This is the core of a dredging auger, 40 a year. It carries welded flights of 107 mm outer radius and a paddle in the middle. A shaft stub is welded into each end and will be turned to suit. Each stub needs 10 mm for its shoulder before its seal seat, which begins 304 from the auger's middle. The bearings are 664 apart. Drive comes in at one end: 300 N m rated and 450 when jammed. A jammed stone then pushes sideways with 4.2 kN, at worst in mid-span. Leave the flights as much depth as you can. The auger turns at up to 50 rpm in sand and water.

Bending sets the size. 4.2 kN in the middle of 664 makes 698 N m. A tube of 57 × 4 has a section modulus of 8,250 mm³ and bears 85 MPa; the 450 N m of torque adds 27 MPa of shear. Mild steel S235 carries that and welds easily.

A solid bar of the same diameter would weigh about 12 kg against 3, for strength that isn't needed. At 57 the flights keep 78 mm of depth.

The tube is sawn to 588, which puts its ends at 294 and leaves the stubs their 10 mm. The ends stay square: any bevel for the weld can be turned on the stubs, which are on the lathe anyway.

The part in FreeCAD (millimetres):

```python
"""Auger tube."""

import FreeCAD as App
import Part
from FreeCAD import Vector

TUBE_D = 57
TUBE_WALL = 4
TUBE_HALF = 294

base = Vector(0, 0, -TUBE_HALF)
outside = Part.makeCylinder(TUBE_D / 2, 2 * TUBE_HALF, base)
bore = Part.makeCylinder(TUBE_D / 2 - TUBE_WALL, 2 * TUBE_HALF, base)
tube = outside.cut(bore)

result = tube
Part.show(result)
```
